Inside the handle of a 415 V cable connector, two jaws grip the cord's sheath. Yours is the larger jaw, which passes the cord's pull to the handle.

The datum is the front end of the handle's ribs, on the connector's axis. Eight ribs, 45 degrees apart, reach in to 19.5 mm radius. The handle's bore there is 27.4 mm in radius and widens forward.

The other jaw meets yours on a plane through the axis. Its bed is 2.5 mm deep. Two 3.9 mm tapping screws, 34 mm apart and 7 mm forward, enter yours by 21 mm when shut and 9 mm when open. The gap for the cord is then 12.5 or 24.5 mm. Cords are 15 to 28 mm.

Twist and push go into two sockets in line with the screws, 23.5 mm either side of the axis. They are 3.5 by 10.5 mm, open 73 mm forward and are 8 mm deep. Terminals at 45 degrees to that line need access from the side.

Pull is 275 N for a minute. Make 10,000 a year.

Pull, twist and push leave this jaw by different ways, and that sets its form. It is injection moulded in flame-retardant nylon with 30% glass, since it stands beside live terminals and must stay stiff.

The flat rear face sits on the handle's ribs, so the 275 N goes straight into the handle. Two legs, 3 by 10 mm, run forward to the sockets and enter them by 7.5 mm. They take twist and push, and being slim and midway between the terminals, they leave the screws there in reach.

The bed is 10 mm deep, which with the other jaw's 2.5 mm gives the 12.5 mm gap. Its 12.5 mm radius suits a 25 mm cord. Before squeezing, cords of 15 to 25 mm lie within 2.5 mm of the axis. A 28 mm cord rests on the bed's edges, 6.8 mm off the axis, so its far side stands 6.8 + 14 = 20.8 mm from the plane where the jaws meet. At the open gap of 24.5 mm the other jaw's bed is only 12 + 2.5 = 14.5 mm from that plane, so the screws must press the cord in by 6.3 mm. That is a hard squeeze: try it on a 28 mm cord with machined jaws before the mould is cut.

The body is two 3 mm cheeks joined by screw pads, because a solid block 14 mm long would sink in the mould. Each cheek has a blunt tooth 1 mm high to hold the sheath. The pads are 14 mm deep with 3.1 mm pilot holes. The outside is cut to 27 mm radius to clear the bore.

The model, in OpenSCAD:

```openscad
// Clamp saddle. Y points forward from the middle of the jaw, so the front end of the handle's ribs is at y = -7.

$fn = 192;

DRAFT = 0.5;
WALL = 3;
PILOT_R = 1.55;
CLAMP_R = 27;
CLAMP_W = 14;
CLAMP_PITCH = 34;
BED_R = 12.5;
SADDLE_BED = 10;
TOOTH_H = 1;
SADDLE_H = 20;
SADDLE_PAD = 14;
LEG_R = 23.5;
LEG_W = 10;
LEG_L = 80.5;
eps = 0.01;


// The core of a hole that narrows upward from its root; it runs past both ends.
module post(r, root, tip, draft = DRAFT) {
    slope = tan(draft);
    translate([0, 0, root - eps])
        cylinder(h = tip - root + 2 * eps,
                 r1 = r + eps * slope,
                 r2 = r - (tip - root + eps) * slope);
}

// A rectangular post that narrows from its root; a cutter runs over its root.
module bar(width, height, root, tip, over = 0, draft = DRAFT) {
    length = abs(tip - root);
    base = [width, height] + 2 * over * tan(draft) * [1, 1];
    end = [width, height] - 2 * length * tan(draft) * [1, 1];
    translate([0, 0, root])
        mirror([0, 0, tip < root ? 1 : 0])
            translate([0, 0, -over])
                linear_extrude(height = length + over,
                               scale = [end[0] / base[0], end[1] / base[1]])
                    square(base, center = true);
}

// The cord's room in a jaw, which leaves a blunt tooth on each cheek.
module cord_bed(depth) {
    edge = CLAMP_W / 2;
    root = BED_R + TOOTH_H;
    half = [
        [0, edge + eps], [root, edge + eps], [root, edge],
        [BED_R, edge - 1], [BED_R, edge - 2], [root, edge - 3.5]
    ];
    translate([0, 0, depth - BED_R])
        rotate([90, 0, 0])
            rotate_extrude()
                polygon(concat(half,
                    [for (i = [len(half) - 1 : -1 : 0]) [half[i][0], -half[i][1]]]));
}

// Two cheeks and a pad for each screw; the cord runs along Y, and the jaws meet at z = 0.
module jaw(length, height, bed, pad, hole_r) {
    difference() {
        intersection() {
            bar(length, CLAMP_W, 0, height);
            rotate([90, 0, 0])
                cylinder(h = 2 * CLAMP_W, r = CLAMP_R, center = true);
        }
        cord_bed(bed);
        bar(2 * length, CLAMP_W - 2 * WALL, height, pad, over = eps);
        bar(CLAMP_PITCH - 8.5, CLAMP_W - 2 * WALL, height, 0, over = eps);
        for (x = [-1, 1] * CLAMP_PITCH / 2)
            translate([x, 0, 0])
                post(hole_r, 0, pad);
    }
}

// The legs stand in the two sockets and take the cord's twist and push
difference() {
    union() {
        jaw(2 * LEG_R + WALL, SADDLE_H, SADDLE_BED, SADDLE_PAD, PILOT_R);
        for (x = [-LEG_R, LEG_R])
            translate([x, (LEG_L - CLAMP_W) / 2, 0]) {
                bar(WALL, LEG_L, 0, LEG_W / 2);
                bar(WALL, LEG_L, 0, -LEG_W / 2);
            }
    }
    for (x = [-1, 1] * (CLAMP_PITCH + 8.5 + 10) / 2)
        translate([x, 0, 0])
            bar(10, CLAMP_W - 2 * WALL, SADDLE_H, WALL, over = eps);
}
```
